This is the body of a filter fan in a cabinet door. Datum: cut-out centre, x across, y up, z outward; door face at z = -1.

- Door: 223 mm square hole in painted sheet of 1.5, 2 or 3 mm. Pushed in from outside without tools; four 3.5 mm screws optional.
- Seal ring: inside 230.6 x 237, 4.6 wide, 7 high free, foot at z = 2; pushes back about 110 N.
- Filter: 204 square, 10 thick, rear face at z = -14.5. No air may bypass it; water drains outward.
- Cover: rests at z = 4 and z = 1, with side stops 241 apart. Hooks at x = ±104.8 to 106.3, y = 79 and -73, 16 wide, tips at z = -17.5; eyes 7 wide, holding edge z = -14.5. A screwdriver at its lower edge pries it off, lower hooks first.
- Fan carrier: joint at z = -24, 3.5 x 9.5 screws on a 186 square, 182 square spigot entering 4 mm. Its plugs can close openings behind the hooks.
- Self-extinguishing, V-0; 50,000 a year.

Three sheet thicknesses behind one seal decide the clips. Each side has two wings, 2.4 mm thick, on a foot outside the closed wall, so no slit lets dust past the filter. Their teeth have steps 2.5 and 4.5 mm behind the land: the first holds 1.5 and 2 mm doors, the second 3 mm. Folding 3.5 mm at the inner tooth, 34 mm from the root, strains the root by 1.5 x 2.4 x 3.5 / 34² = 1.1%.

Ramped ribs lead the frame into the hole with 0.6 mm of play. The tray narrows from 204 mm to about 201 at its floor, which squeezes the filter's edge. Collar and gutters fall outward for the water.

Barbs in four sockets stand 1.5 mm into the hooks' path. The frame is injection moulded in PC-ABS V0 with 2 mm walls. Four slides form the gaps at the wings, and pins through the socket ends form the barbs; the carrier closes those windows. Blind bosses take the optional screws without leaking when unused.

The model, in FreeCAD:

```python
"""Frame."""

import FreeCAD as App
import Part
from FreeCAD import Vector
from math import radians, tan

CUT_OUT, SHEETS = 223, (2, 4)  # the cabinet's square hole; the thickest sheet that each step of a clip takes, from 1 up
WALL, DRAFT, PLAY, ROOT_R = 2, 1, 0.3, 0.6
RIB_T = 1.2
RIB_DRAFT = 0.5
HOOK_X = 104.8
HOOK_W = 16
HOOKS_Y = (79, -73)  # unequal: the cover goes on one way up only
HOOKS_AT = [(side, y) for y in HOOKS_Y for side in (1, -1)]
EYE_Z = -14.5
CATCH, PRELOAD, BARB_W, LEAD_IN = 1.5, 0.2, 5, 30
LEAD_OUT = dict(zip(HOOKS_Y, (45, 35)))  # the upper hooks are longer and softer; the lower ones yield to the screwdriver
BARB_X, BARB_H = HOOK_X + CATCH, CATCH + PLAY
SOCKET_W = HOOK_W + 2
CABINET_Z = -1  # its outer face, with the frame's land pushed home on it
LAND_W, LAND_H, LAND_R, LAND_TOP = 230.6, 237, 7, CABINET_Z + WALL
REBATE_W = 5
REBATE_DEPTH = 3
FLANGE_W, FLANGE_H, FLANGE_Z = LAND_W + 2 * REBATE_W, LAND_H + 2 * REBATE_W, CABINET_Z + REBATE_DEPTH
FLANGE_TOP = FLANGE_Z + WALL
FIXING_PITCH, FIXING_D, FIXING_BOSS, FIXING_SKIN = (210, 230), 3.6, 6.6, 0.6
TRAY, TRAY_R, TRAY_EDGE_R, FRAME_DEPTH = 204, 4, 0.9, 24  # TRAY is the inside of its mouth
WINDOW, WINDOW_R = 188, 22
TRAY_FALL, COLLAR_FALL = 5, 15  # the floors fall toward the outside by these angles
GUTTER_W, GUTTER_PITCH = 18, 152
BARS, BAR_PITCH, BAR_T, BAR_DEPTH = 5, 35, 2, 5
GRID_Z = -14.5
FIT = CUT_OUT / 2 - PLAY
GUIDE_X, GUIDE_FOOT, GUIDE_TIP, GUIDE_LEAD = 96, 100, -36, 42
WING_ROOT = 15
WING_TIP = 58
WING_T = 2.4
WING_H = 20
WING_Y = FIT - WING_T / 2
TOOTH_W, TOOTH_GAP, TOOTH_REACH = 3.5, 2, (2, 3.5)  # two teeth a wing; how far each step stands beyond the cut-out's edge
PAINT = 0.2
STEPS_Z = [CABINET_Z - sheet - PAINT - PLAY for sheet in SHEETS]  # each step has room to spring out behind its painted sheet
CARRIER_PITCH = 186
SPIGOT = 182
SPIGOT_R = 20
CARRIER_SCREW = (3.5, 9.5)
PILOT = 0.8
BOSS_FLOOR = 1.5


def slope(angle):
    return tan(radians(angle))


def corners(x_pitch, y_pitch, z):
    return [Vector(x * x_pitch / 2, y * y_pitch / 2, z) for x in (1, -1) for y in (1, -1)]


def flat_edges(shape, z):
    """The edges that lie at the height z."""
    return [e for e in shape.Edges if all(abs(v.Z - z) < 0.01 for v in e.Vertexes)]


def prism(points, direction):
    return Part.Face(Part.makePolygon(points + points[:1])).extrude(direction)


def drafted_box(x, y, width, height, top, bottom, taper):
    """A box centred on x, y that narrows downward by the taper."""
    depth = top - bottom
    inset = depth * slope(taper)
    w, h = width / 2, height / 2
    box = Part.makeWedge(-w, 0, -h, inset - h, inset - w, w, depth, h, h - inset, w - inset)
    box.Placement = App.Placement(Vector(x, y, top), App.Rotation(Vector(1, 0, 0), -90))
    return box


def rounded_wire(centre, width, height, radius):
    x, y = width / 2 - radius, height / 2 - radius
    arcs = [Part.makeCircle(radius, centre + Vector(cx, cy, 0), Vector(0, 0, 1), 90 * k, 90 * (k + 1))
            for k, (cx, cy) in enumerate(((x, y), (-x, y), (-x, -y), (x, -y)))]
    edges = []
    for arc, following in zip(arcs, arcs[1:] + arcs[:1]):
        edges += [arc, Part.makeLine(arc.valueAt(arc.LastParameter), following.valueAt(following.FirstParameter))]
    return Part.Wire(edges)


def drafted_block(centre, width, height, radius, amount, taper):
    """A block with rounded corners that goes from centre by amount along z, and narrows by the taper."""
    inset = abs(amount) * slope(taper)
    return Part.makeLoft([
        rounded_wire(centre, width, height, radius),
        rounded_wire(centre + Vector(0, 0, amount), width - 2 * inset, height - 2 * inset, radius - inset)], True, True)


def at_hooks(feature):
    """feature(y) of the right side at the height of each hook, with its mirror image."""
    right = [feature(y) for y in HOOKS_Y]
    # each is symmetric about its own y, so half a turn mirrors it
    return right + [one.rotated(Vector(0, y, 0), Vector(0, 0, 1), 180) for one, y in zip(right, HOOKS_Y)]


def pilot_hole(screw, depth):
    mean, draft = PILOT * screw[0] / 2, depth / 2 * slope(RIB_DRAFT)
    return Part.makeCone(mean + draft, mean - draft, depth)


def wall_clips():
    """One side's two wings, on a common foot outside the closed wall; their stepped teeth catch behind the cabinet's sheet.
    Ramped ribs go ahead of them and centre the frame in the cut-out."""
    front, rear = STEPS_Z[0], STEPS_Z[0] - WING_H

    edges = [WING_Y, *[CUT_OUT / 2 + reach for reach in TOOTH_REACH]]
    steps = [(y, z) for k, z in enumerate(STEPS_Z) for y in edges[k:k + 2]]
    outline = [(WING_Y, rear), (edges[-1], STEPS_Z[-1] - WALL / 2), *reversed(steps)]
    stepped = prism([Vector(-WING_TIP, y, z) for y, z in outline], Vector(2 * WING_TIP, 0, 0))
    teeth = [stepped.common(drafted_box(side * (WING_TIP - TOOTH_W / 2 - k * (TOOTH_W + TOOTH_GAP)), 0,
                                        TOOTH_W, FLANGE_H, CABINET_Z, rear, RIB_DRAFT))
             for side in (1, -1) for k in (0, 1)]

    wings = drafted_box(0, WING_Y, 2 * WING_TIP, WING_T, CABINET_Z, rear, RIB_DRAFT)
    wings = wings.makeChamfer(ROOT_R, [max(flat_edges(wings, rear), key=lambda e: e.CenterOfMass.y)])
    # gaps that free the wings from the land
    gap = Part.makeBox(WING_TIP + WALL - WING_ROOT, CUT_OUT, 2 * (CABINET_Z - front), Vector(WING_ROOT, 0, front))
    gap = gap.makeFillet(WALL, [e for e in gap.Edges if e.BoundBox.YLength > WALL])
    wings = wings.cut(gap).cut(gap.mirror(Vector(0, 0, 0), Vector(1, 0, 0)))

    low, high = [Vector(-FIT, GUIDE_FOOT + RIB_T + PLAY + rise * slope(GUIDE_LEAD), GUIDE_TIP + rise) for rise in (-WALL, WING_H)]
    ramp = prism([low, high, Vector(-FIT, high.y, low.z)], Vector(2 * FIT, 0, 0))
    ribs = [drafted_box(side * x, (GUIDE_FOOT + FIT) / 2, WALL, FIT - GUIDE_FOOT, CABINET_Z, GUIDE_TIP, RIB_DRAFT).cut(ramp)
            for side in (1, -1) for x in (WING_ROOT - WALL, GUIDE_X)]
    return wings.multiFuse(ribs + teeth).removeSplitter()


def basin(skin):
    """The frame's inside: recess, tray, sockets for the hooks, gutters under the mat, collar. With a skin, its wall too."""
    near, far = TRAY / 2 + WALL, FIT - WALL

    def blocks(top, floor, places, size, taper):
        wide, high, radius = size
        return [drafted_block(Vector(x, y, top - skin), wide + 2 * skin, high + 2 * skin, radius + skin, floor - top, taper)
                for x, y in places]

    room = blocks(FLANGE_TOP, LAND_TOP, [(0, 0)], (LAND_W - 2 * WALL, LAND_H - 2 * WALL, LAND_R - WALL), TRAY_FALL)[0]
    for row in (
            (LAND_TOP, GRID_Z, [(0, 0)], (TRAY, TRAY, TRAY_R), TRAY_FALL),
            (LAND_TOP, WALL - FRAME_DEPTH, [(side * (near + far) / 2, y) for side, y in HOOKS_AT], (far - near, SOCKET_W, ROOT_R), DRAFT),
            (LAND_TOP, GRID_Z, [(side * GUTTER_PITCH / 2, -TRAY / 2) for side in (1, -1)], (GUTTER_W, 2 * far - TRAY, TRAY_R), TRAY_FALL),
            (GRID_Z, skin - FRAME_DEPTH, [(0, 0)], (WINDOW, WINDOW, WINDOW_R), COLLAR_FALL)):
        room = room.multiFuse(blocks(*row)).removeSplitter()
    return room


def barb_crest(y):
    return EYE_Z + (CATCH - PRELOAD) / slope(LEAD_OUT[y])


def barb(y):
    """Its back keeps the hook bent by PRELOAD, which draws the cover onto its stops."""
    high, foot = BARB_H + WALL / 2, -FRAME_DEPTH - barb_crest(y)
    outline = [(0, 0), (-high, high / slope(LEAD_IN)), (-high, foot), (foot * slope(RIB_DRAFT) - BARB_H, foot), (-BARB_H, -BARB_H / slope(LEAD_OUT[y]))]
    return prism([Vector(BARB_X + x, y - BARB_W / 2, barb_crest(y) + z) for x, z in outline], Vector(0, BARB_W, 0))


def barb_window(y):
    """The opening in a socket's end through which the mould forms the barb; the carrier shuts it."""
    return drafted_box(BARB_X - BARB_H / 2, y, BARB_H + PLAY, BARB_W + PLAY, barb_crest(y), -FRAME_DEPTH, -DRAFT)


def grid():
    """The bars behind the mat, as deep as the collar."""
    bars = []
    for k in range(BARS):
        at = (k - (BARS - 1) / 2) * BAR_PITCH
        bars.append(drafted_box(at, 0, BAR_T, WINDOW + WALL, GRID_Z, -FRAME_DEPTH, -DRAFT))
        bars.append(drafted_box(0, at, WINDOW + WALL, BAR_T, GRID_Z, -FRAME_DEPTH, -DRAFT))
    return bars[0].multiFuse(bars[1:]).removeSplitter().common(basin(WALL / 2))


# relieved for the air; their ends centre the carrier's spigot
bars = grid().cut(drafted_block(Vector(0, 0, -FRAME_DEPTH), SPIGOT + 2 * PLAY, SPIGOT + 2 * PLAY, SPIGOT_R - WALL,
                                FRAME_DEPTH + GRID_Z - BAR_DEPTH, DRAFT)).removeSplitter()

frame = drafted_block(Vector(0, 0, FLANGE_TOP), FLANGE_W, FLANGE_H, LAND_R + REBATE_W, -WALL, DRAFT)
frame = frame.fuse(basin(WALL)).removeSplitter()
clips = wall_clips()
frame = frame.multiFuse([clips.rotated(Vector(0, 0, 0), Vector(0, 0, 1), 90 * k) for k in range(4)]).removeSplitter()
frame = frame.cut(basin(0)).removeSplitter()

# the tray's floor along its walls, then the mouths of the tray and the sockets
ledge = [e for e in flat_edges(frame, GRID_Z) if max(abs(e.CenterOfMass.x), abs(e.CenterOfMass.y)) > WINDOW / 2 + WALL]
frame = frame.makeFillet(ROOT_R / 2, ledge)
land = [e for e in flat_edges(frame, LAND_TOP) if max(abs(e.CenterOfMass.x), abs(e.CenterOfMass.y)) < FIT]
frame = frame.makeFillet(TRAY_EDGE_R, land)

for window in at_hooks(barb_window):
    frame = frame.cut(window)
frame = frame.multiFuse(at_hooks(barb)).removeSplitter()
frame = frame.fuse(bars).removeSplitter()

# bosses for the carrier
boss_r, boss_h = CARRIER_SCREW[0] + PLAY, FRAME_DEPTH + GRID_Z - WALL
frame = frame.multiFuse([Part.makeCone(boss_r, boss_r - boss_h * slope(DRAFT), boss_h, place, Vector(0, 0, -1))
                         for place in corners(CARRIER_PITCH, CARRIER_PITCH, GRID_Z - WALL)]).removeSplitter()
frame = frame.makeFillet(ROOT_R, [e for e in flat_edges(frame, GRID_Z - WALL) if len(e.Vertexes) == 1])
pilot = pilot_hole(CARRIER_SCREW, FRAME_DEPTH + GRID_Z - BOSS_FLOOR)
for place in corners(CARRIER_PITCH, CARRIER_PITCH, -FRAME_DEPTH):
    frame = frame.cut(pilot.translated(place))

# inside the gasket, and blind until optional wall screws pierce them
frame = frame.multiFuse([Part.makeCone(FIXING_BOSS / 2, FIXING_BOSS / 2 - REBATE_DEPTH * slope(DRAFT), REBATE_DEPTH, place)
                         for place in corners(*FIXING_PITCH, LAND_TOP)]).removeSplitter()
for place in corners(*FIXING_PITCH, CABINET_Z + FIXING_SKIN):
    frame = frame.cut(Part.makeCylinder(FIXING_D / 2, REBATE_DEPTH + WALL, place))

result = frame
Part.show(result)
```
